- Holds three battery packs down in a combat robot, through a foam pad beneath it; comes off between bouts.
- Datum: the middle of the row, at the top of two end posts; x along the row, y across it.
- Posts: 10 x 50 mm on top, centred at x = ±174, each with two M5 threads at y = ±17.
- The packs' tops lie 10 mm below. Their sockets stand up behind y = −29 and their lifting loops ahead of y = 32, so the strip between is free.
- A lid closes the box 58 mm above the posts.
- Below the lid, the packs' leads cross the strip, at the lowest about 30 mm above the posts. Two of the lid's lugs reach in over the row's ends as far as x = ±166, from y = −13 to 7, 50 mm above the posts.
- Load: the packs weigh 5.1 kg together, and a hard landing throws them up at 10 g.
- One a year.

A 10 g landing lifts 5.1 kg with 500 N, spread over a span of 348 mm between the posts. The bending moment is 500 x 0.348 / 8 = 22 N m. A flat strip of 50 x 2 mm would see about 650 MPa and fold. The same width as a channel, 20 mm high with 2 mm walls, sees 52 MPa and bends by under a millimetre. So I take stock 6061 channel.

It lies with its flat side down, which gives the foam pad an even face, and its legs point up, 38 mm below the lid, 30 mm below the lugs and about 10 mm below the leads. A jolt can throw a lead against the legs, so their edges are broken by 0.3 mm, which isn't drawn. The lugs leave only 332 mm between them, so the clamp doesn't lift straight out: with the leads unplugged it goes up 22 mm, ahead 35 mm and then out. At 50 mm wide it passes between sockets and loops with at least 4 mm on each side.

It is sawn to 358 mm, flush with the posts' outer faces. Four 5.5 mm holes take the M5 screws, whose heads sit inside the channel.

The part in FreeCAD (millimetres):

```python
"""Pack clamp."""

import math

import FreeCAD as App
import Part
from FreeCAD import Vector

SIDES = (-1, 1)
PACK = (106, 132, 52)
PAD_GAP = 10
CHANNEL, BLOCK = (50, 20, 2), (10, 50, PACK[2] + 2 * PAD_GAP)
BLOCK_X = 1.5 * PACK[0] + PAD_GAP + BLOCK[0] / 2
BLOCK_HOLES = (-17, 17)
CLAMP_L, CLAMP_SCREWS = 2 * BLOCK_X + BLOCK[0], [(s * BLOCK_X, y) for s in SIDES for y in BLOCK_HOLES]
CLEAR = {3: 3.4, 4: 4.5, 5: 5.5, 6: 6.6, 8: 9, 10: 10.5}

width, height, wall = CHANNEL
clamp = Part.makeBox(CLAMP_L, width, height, Vector(-CLAMP_L / 2, -width / 2, 0))
clamp = clamp.cut(
    Part.makeBox(CLAMP_L, width - 2 * wall, height, Vector(-CLAMP_L / 2, -width / 2 + wall, wall))
)
for x, y in CLAMP_SCREWS:
    clamp = clamp.cut(Part.makeCylinder(CLEAR[5] / 2, height, Vector(x, y, -height / 2)))

result = clamp
Part.show(result)
```
